This is the hollow shaft of a frameless motor in a robot's wrist. It turns at up to 4,800 rpm round a slowly turning inner tube of 20 mm. Positions are from the outer face of the wave generator.

- Wave generator: bore 27, 0 to 16 mm, keyway 3 mm wide, held by a DIN 471 circlip in front.
- A ring-shaped seal track grips the shaft's end ahead of the circlip, on 27 mm.
- Ball bearings 30 x 42 x 7: 18.5 to 25.5 and 64 to 71 mm. Each locates the shaft one way.
- Magnet ring: bore 33, 32 to 58 mm, bonded.
- Brake hub: bore 27, 76 to 86 mm, keyway 3 mm wide.
- Encoder disc: bore 25, 87.5 to 92 mm.
- Peak torque 2.75 N m; thrust up to 1 kN either way.
- 400 a year.

Seven things go onto this shaft, so the order of diameters comes first. It is thickest beside the magnets, at 37 mm, and steps down both ways: 33, 30 and 27 in front; 33, 30, 27 and 25 behind. Each piece goes on from its own end; bearings, magnets, wave generator and encoder disc stop at a shoulder.

C45 hollow bar is turned to this outline, and two keyseats are milled. The bore is 21 mm, 0.5 mm clear of the inner tube all round. The thinnest place is under the keys, with 1.2 mm left. The key's force is only 2.75 / 0.0135 = 204 N, or 24 MPa on its side in the hub.

The wave generator rests on the front bearing's journal, with the circlip groove before it. The groove's wall has 57 mm², so 1 kN gives 18 MPa. The shaft runs 4.5 mm past the groove, for the seal track to grip. The bearings sit against shoulders that face outward, so each takes the thrust one way.

The part in FreeCAD (millimetres):

```python
"""Small rotor shaft. z runs from the seal track's end to the encoder disc; the outer face of the wave generator lies on z = 35."""

import math
import FreeCAD as App
import Part
from FreeCAD import Vector

X = Vector(1, 0, 0)
Y = Vector(0, 1, 0)
Z = Vector(0, 0, 1)
BOND = 0.03  # gap for retaining compound
SLIDE = 0.01  # off the radius of a journal that centres a hub
NIP = 0.005  # on the radius of a bearing journal: the middle of k6
LEAD = 0.5  # lead-in chamfer
REAR_WALL = 11
PLATE_WEB = 5
FRONT_ROOM = 1.5
REAR_ROOM = 1
DISC_T = 4.5
DISC_Z = 0.5
COLLAR_GRIP = 5
KEY_LENGTH = 10


class Frame:
    """A motor frame with what sits on its shaft; diameters"""

    def __init__(self, rotor_bore, end_turns, bearing, journal, key, groove, shaft_bore, disc):
        self.rotor_bore = rotor_bore
        self.end_turns = end_turns  # length of the windings beyond the stack
        self.bearing = bearing  # bore, outside
        self.journal = journal  # of wave generator and brake hub
        self.key = key  # width, depth in the shaft
        self.groove = groove  # DIN 471: diameter, width
        self.shaft_bore = shaft_bore
        self.disc = disc  # encoder discs: seat on the rotor shaft, outside


FRAME_70 = Frame(rotor_bore=33, end_turns=5, bearing=(30, 42), journal=27, key=(3, 1.8),
                 groove=(25.6, 1.3), shaft_bore=21, disc=(25, 41))


class Joint:
    """One size of joint. z runs from the output end to the cap; the neck points along x, and the housing swells toward -x."""

    def __init__(self, levels, frame, stack, brake_t):
        self.levels = levels  # z of the output face, both faces of the flange, the seat and the reducer's back
        self.frame = frame
        self.stack = stack
        self.brake_t = brake_t

    back_z = property(lambda j: j.levels[4])
    cam_zs = property(lambda j: (j.back_z - 20, j.back_z - 4))  # of the wave generator
    groove_z = property(lambda j: j.cam_zs[0] - j.frame.groove[1])
    front_z = property(lambda j: j.back_z + 0.5 + PLATE_WEB)  # floor of the bearing plate
    stack_z = property(lambda j: j.front_z + FRONT_ROOM + j.frame.end_turns)
    stack_end = property(lambda j: j.stack_z + j.stack)
    wall_z = property(lambda j: j.stack_end + j.frame.end_turns + REAR_ROOM)
    brake_z = property(lambda j: j.wall_z + REAR_WALL)
    encoder_z = property(lambda j: j.brake_z + j.brake_t)
    key_levels = property(lambda j: (j.back_z - 12, j.brake_z + 6))


SMALL = Joint(levels=(8, 17, 27, 31, 55), frame=FRAME_70, stack=26, brake_t=12)


def broken(points):
    """An outline in which a corner (a, b, c) is chamfered by c."""
    result = []
    for k, point in enumerate(points):
        if len(point) == 2:
            result.append(point)
            continue
        for other in (points[k - 1], points[(k + 1) % len(points)]):
            share = point[2] / math.dist(point[:2], other[:2])
            result.append((point[0] + (other[0] - point[0]) * share, point[1] + (other[1] - point[1]) * share))
    return result


def turned(points):
    """A solid about z from its half section (radius, z)."""
    corners = [Vector(r, 0, z) for r, z in broken(points)]
    face = Part.Face(Part.makePolygon(corners + corners[:1]))
    return face.revolve(Vector(0, 0, 0), Z, 360)


def ring(bore, outside, z0, z1):
    return turned([(bore / 2, z0), (outside / 2, z0), (outside / 2, z1), (bore / 2, z1)])


def from_section(outside, inside):
    return turned(outside + inside[::-1])


def rotor_shaft_section(j):
    """Journals for collar and wave generator, front bearing, magnet ring, rear bearing, brake and encoder disc, each up to a shoulder"""
    f = j.frame
    start, disc, front = j.groove_z - COLLAR_GRIP + 0.5, j.encoder_z + DISC_Z, j.front_z
    journal, bearing, magnets, seat = f.journal / 2 - SLIDE, f.bearing[0] / 2 + NIP, f.rotor_bore / 2 - BOND, f.disc[0] / 2 - SLIDE
    outside = [(journal, start, LEAD), (journal, j.cam_zs[1]), (bearing, j.cam_zs[1], LEAD), (bearing, front), (magnets, front, LEAD), (magnets, j.stack_end),
               (magnets + 2, j.stack_end), (magnets + 2, j.stack_end + 4), (magnets, j.stack_end + 4), (magnets, j.wall_z), (bearing, j.wall_z),
               (bearing, j.brake_z - 3, LEAD), (journal, j.brake_z - 3), (journal, disc, 0.3), (seat, disc), (seat, disc + DISC_T, 0.3)]
    return outside, [(f.shaft_bore / 2, start), (f.shaft_bore / 2, disc + DISC_T)]


def key_places(j):
    """Each looks outward from the floor of its keyseat, with x along the shaft."""
    outward = App.Rotation(Z, -Y, X, "ZXY")
    return [App.Placement(Vector(j.frame.journal / 2 - j.frame.key[1], 0, z), outward) for z in j.key_levels]


def key(f):
    """DIN 6885 A."""
    r = f.key[0] / 2
    a = KEY_LENGTH / 2 - r
    edges = [Part.LineSegment(Vector(-a, -r, 0), Vector(a, -r, 0)).toShape(),
             Part.Arc(Vector(a, -r, 0), Vector(a + r, 0, 0), Vector(a, r, 0)).toShape(),
             Part.LineSegment(Vector(a, r, 0), Vector(-a, r, 0)).toShape(),
             Part.Arc(Vector(-a, r, 0), Vector(-a - r, 0, 0), Vector(-a, -r, 0)).toShape()]
    return Part.Face(Part.Wire(edges)).extrude(Vector(0, 0, f.key[0]))


j = SMALL

shaft = from_section(*rotor_shaft_section(j))
shaft = shaft.cut(ring(j.frame.groove[0], j.frame.journal, j.groove_z, j.cam_zs[0]))
for place in key_places(j):
    shaft = shaft.cut(key(j.frame).transformed(place.toMatrix()))

result = shaft
Part.show(result)
```
